We need 60 of these a year, one for each tablet press. The part holds the arm that steadies the powder hopper above the guard.

- Datum: the flat top of the press's centre pillar, 31 mm across, with heights measured upward. The pillar has a central M16 thread, 24 mm deep. A nut 55 mm across flats ends 7 mm below the datum.
- Guard roof: from 109 to 113 mm, with a 30 mm hole on the same axis. The part is fitted from above, through this hole.
- Arm: a blind 20 mm bore, open downward, mouth at 142 mm and floor at 198 mm. The floor rests on the part. An M6 hand knob at 169 mm clamps from the side. The arm lifts off for washing.
- Load: the hopper normally stands on its outlet. At worst, all 9 kg of it, full, hangs from the arm, 210 mm from the axis.
- Dry, dusty room; food powders nearby.

A full hopper hanging on the arm bends the post with 9 x 9.81 x 0.21 = 18.5 N m. The weakest section is the thread relief, 13.2 mm across. Even if it took all of that without help from the shoulder, it would see 18,500 / 226 mm³ = 82 MPa, well within what stainless 304 bears. That steel also needs no paint, which the sliding arm would rub off near the powder.

I turn the post from 25 mm bright bar. The bar's own surface stays on the lower 90 mm, and it passes the 30 mm hole in the roof. Below it, a 20 mm long M16 end leaves 4 mm free in the pillar's thread, so the shoulder seats before the thread bottoms. The relief lets it seat flat.

The upper part is 19.94 mm across, to slide in the arm's 20 mm bore, and ends at 198 mm, where the bore's floor rests on it. Two flats, 22 mm apart and 10 to 30 mm up, take a spanner above the pillar's nut.

The part in build123d (millimetres):

```python
"""Hopper post."""

import functools
import math
from build123d import *

X, Y, Z = Vector(1, 0, 0), Vector(0, 1, 0), Vector(0, 0, 1)
HERE = Location()
ADD = Mode.ADD
CUT = Mode.SUBTRACT
PLAY = 0.06  # a running fit, taken off the shaft


def sin(angle):
    return math.sin(math.radians(angle))


def cos(angle):
    return math.cos(math.radians(angle))


def polar(r, angle, centre=(0, 0)):
    return centre[0] + r * cos(angle), centre[1] + r * sin(angle)


def at(x, y, z, way=Z):
    """A place whose own z points along way, and whose own y points up if it can."""
    return Plane((x, y, z), x_dir=X if abs(way.Z) == 1 else Z.cross(way), z_dir=way).location


def radial(r, angle, z, centre=(0, 0)):
    return at(*polar(r, angle, centre), z, Vector(*polar(1, angle)))


def corners(x, y):
    return [(-x, -y), (x, -y), (x, y), (-x, y)]


BASE_Z = 165
FOOT_THREAD = 20
FOOT_BOSS_H = 30
FLOOR_Z = 185
SEAM_Z = 930
TRAY_Z = 972
PITCH_R = 114.3
DIE_TABLE_Z = 1304
PUNCH_L = 133.6
SPINDLE_Z = 783
PRESS_DEPTH = 9
WEIGHT_CAM_Z = 1122
WEIGHT_PITCH = 2.5
WEIGHT_WHEEL_W = 20
STEM_END, STEM_THREAD_END = 983 - WEIGHT_CAM_Z, 1022 - WEIGHT_CAM_Z
ROLL_D = 178
LOWER_ROLL_Z = DIE_TABLE_Z - PRESS_DEPTH - PUNCH_L - ROLL_D / 2
HEAD_Z = 1490
HEAD_TOP = 1528
CROWN_TOP = 1590
COLUMN = (160, PITCH_R)
COLUMN_D = 96
TIE = (-95, 191)
TIE_TOP = CROWN_TOP
ROD_STOP_Z = 1135
STACK_Z = 1191
DISCS = 36
DISC_H = 5.8
OVERLOAD_D = 16
OVERLOAD_PITCH = 1.5
ROD_SHOULDER = 47
ROD_END = 105
NUT_THREAD_Z = 33
STACK_TOP = STACK_Z + DISCS * DISC_H
WORM_Z = 820
JACK_Z = 815
BOX_R = 112
BOX_Z = 745
BOX_FLOOR = 24
JACK_FOOT_Z = 756
JACK_TAIL_D, JACK_TAIL_END, JACK_SPOT_Z = 16, -85, JACK_FOOT_Z + 2
MOTOR_Y = -70
MOTOR_STUDS = [(x - 8, y + MOTOR_Y) for x, y in corners(85, 108)]
LEVER_L = 142
ARM_Z = 1708
POST_SHOULDER = 90
GEAR_PLATE_T = 5
GEAR_PLATE_Y = 70
RAIL_Z = 390
PLATE_GLANDS = {"Power": (-110, 529, 20, 8.8), "Motor": (-128, 453, 20, 8.5), "Control": (90, 610, 20, 9.8),  # x, z, thread, and the cable that it closes on
                "Brake": (5, 533, 16, 5.4), "Door": (20, 610, 16, 5), "Counter": (125, 560, 16, 5), "Overload": (55, 560, 16, 5)}
ON_SEAM = Pos(0, 0, SEAM_Z)
ON_HEAD = Pos(0, 0, HEAD_Z)
ON_WHEEL = Pos(0, 0, WORM_Z)
ON_COLUMN = Pos(*COLUMN, TRAY_Z)
ON_RAIL = at(0, GEAR_PLATE_Y, RAIL_Z, Y)
ON_COUNTER, ON_GLANDS = Pos(*polar(PITCH_R, -25), HEAD_TOP), [Pos(x, y, TRAY_Z) for x, y in ((220, 156), (-110, -205), (40, -205), (196, 208))]
ON_DRAIN, ON_SIGHT_GLASS, ON_BREATHER = at(-75, 0, BOX_Z, -Z), radial(BOX_R + 4, 45, WORM_Z), Pos(*polar(92, 165), TRAY_Z)
ON_SENSOR = radial(COLUMN_D / 2 - 1.5, 90, LOWER_ROLL_Z - 48, COLUMN)
ON_PLATE_GLANDS = {name: at(x, GEAR_PLATE_Y - GEAR_PLATE_T, z, -Y) for name, (x, z, *_) in PLATE_GLANDS.items()}
STAY = polar(137, 233)


def xyz(vector):
    return [round(v, 4) for v in vector]


def thread(male, d, pitch, z0, z1, place=HERE):
    return {"male": male, "d": d, "pitch": pitch, "from": xyz((place * Pos(0, 0, z0)).position), "to": xyz((place * Pos(0, 0, z1)).position)}


male, female = functools.partial(thread, True), functools.partial(thread, False)
G_QUARTER, G_HALF = (13.157, 1.337), (20.955, 1.814)  # ISO 228
PLANNED_THREADS = {
    "Foot boss": [female(FOOT_THREAD, 2.5, 0, FOOT_BOSS_H)],
    "Pedestal": [female(12, 1.75, 0, FLOOR_Z - BASE_Z, Pos(*centre)) for centre in MOTOR_STUDS],
    "Table": [female(30, 3.5, TRAY_Z - SEAM_Z, 0, Pos(*TIE)), female(12, 1.75, TRAY_Z - SEAM_Z, 0, Pos(*STAY)), female(*G_QUARTER, 0, -15, ON_SEAM.inverse() * ON_BREATHER),
              *[female(16, 1.5, 0, -12, ON_SEAM.inverse() * place) for place in ON_GLANDS]],
    "Worm box": [female(*G_HALF, 0, -18, ON_WHEEL.inverse() * ON_SIGHT_GLASS), female(*G_QUARTER, 0, -BOX_FLOOR, ON_WHEEL.inverse() * ON_DRAIN)],
    "Spindle": [male(65, 2, SPINDLE_Z - WORM_Z, -21)],
    "Centre pillar": [male(30, 3.5, -32, -1), male(36, 4, 38, 0, Pos(0, 0, HEAD_TOP - BOX_Z)), female(16, 2, 38, 14, Pos(0, 0, HEAD_TOP - BOX_Z))],
    "Lever hub": [female(12, 1.75, 0, -15, at(0, 27, 37, Y))],
    "Clutch lever": [male(12, 1.75, -15, 9), male(10, 1.5, LEVER_L + 20, LEVER_L + 3)],
    "Jack screw": [male(JACK_TAIL_D, 2, JACK_TAIL_END, JACK_SPOT_Z - JACK_Z)],
    "Column": [male(90, 2, 18, 0, Pos(0, 0, CROWN_TOP - TRAY_Z)), female(12, 1, 0, -16, ON_COLUMN.inverse() * ON_SENSOR)],
    "Column cap": [female(90, 2, 0, 16)],
    "Overload rod": [male(OVERLOAD_D, OVERLOAD_PITCH, ROD_END, ROD_SHOULDER + 3, Pos(0, 0, STACK_TOP - ROD_STOP_Z))],
    "Overload nut": [female(OVERLOAD_D, OVERLOAD_PITCH, NUT_THREAD_Z, NUT_THREAD_Z + 44)],
    "Tie pillar": [male(30, 3.5, SEAM_Z + 2 - TRAY_Z, -7), male(30, 3.5, 32, 0, Pos(0, 0, TIE_TOP - TRAY_Z))],
    "Head": [female(12, 1, 0, HEAD_Z - HEAD_TOP, ON_HEAD.inverse() * ON_COUNTER)],
    "Cam plate stay": [male(12, 1.75, -20, -3.5)],
    "Weight wheel": [female(20, WEIGHT_PITCH, -WEIGHT_WHEEL_W / 2, WEIGHT_WHEEL_W / 2)],
    "Weight stem": [male(20, WEIGHT_PITCH, STEM_END, STEM_THREAD_END)],
    "Hopper post": [male(16, 2, -20, -4)],
    "Gear plate": [female(PLATE_GLANDS[name][2], 1.5, 0, -GEAR_PLATE_T, ON_RAIL.inverse() * place) for name, place in ON_PLATE_GLANDS.items()],
}


def outline(points):
    """A face through (x, y) or (x, y, corner radius)."""
    with BuildSketch() as s:
        Polygon(*[p[:2] for p in points], align=None)
        for x, y, r in [p for p in points if len(p) == 3]:
            fillet(s.vertices().sort_by_distance((x, y, 0))[0], r)
    return s.sketch


def prism(sketch, z0, z1, place=HERE, mode=ADD):
    extrude(place * Pos(0, 0, z0) * sketch, z1 - z0, dir=Plane(place).z_dir, mode=mode)


def turn(profile, place=HERE, mode=ADD):
    """Revolves (r, z) or (r, z, corner radius) about the place's z."""
    revolve(place * (Plane.XZ * outline(profile)), Axis(place.position, Plane(place).z_dir), mode=mode)


def stepped(z, steps):
    points = []
    for d, to in steps:
        points, z = points + [(d / 2, z), (d / 2, to)], to
    return points


def broken(points, edge):
    """A profile with its two ends chamfered by edge, and its other outer corners by 0.5."""
    result = []
    for a, b, c in zip(*[map(Vector, points[k:]) for k in range(3)]):
        by = edge if 0 in (a.X, c.X) else min(edge, 0.5) * ((b - a).cross(c - b).Z > 0 and min(abs(b - a), abs(c - b)) > 0.9)
        result += [b + (other - b).normalized() * by for other in (a, c)] if by else [b]
    return [points[0], *[(p.X, p.Y) for p in result], points[-1]]


def rounds(z, *steps, place=HERE, edge=0):
    """Round steps (diameter, up to), rising from z."""
    turn(broken([(0, z), *stepped(z, steps), (0, steps[-1][1])], edge), place)


def groove(d, z0, z1, place=HERE, corner=()):
    turn([(d / 2, z0, *corner), (d / 2 + 3, z0), (d / 2 + 3, z1), (d / 2, z1, *corner)], place, CUT)


def relieve(name, place=HERE, but=None):
    """A relief of two pitches where each of the piece's outside threads ends."""
    for t in [t for t in PLANNED_THREADS[name] if t["male"] and t["d"] != but]:
        start, end = t["from"][2], t["to"][2]
        groove(t["d"] - round(1.4 * t["pitch"], 1), *sorted((end, end + math.copysign(2 * t["pitch"], end - start))), place)


def flats(across, z0, z1, count=4, corner=()):
    for k in range(count):
        prism(outline([(across / 2, z0, *corner), (across, z0), (across, z1), (across / 2, z1)]), -across, across, Rot(0, 0, 360 * k / count) * FRONT_VIEW, CUT)


FRONT_VIEW = at(0, 0, 0, -Y)  # a sketch in x and z, drawn out toward -y

with BuildPart() as p:
    rounds(-20, (16, 0), (25, POST_SHOULDER), (20 - PLAY, ARM_Z + 56 - HEAD_TOP - 38), edge=1)
    relieve("Hopper post")
    flats(22, 10, 30, 2)

result = p.part
```
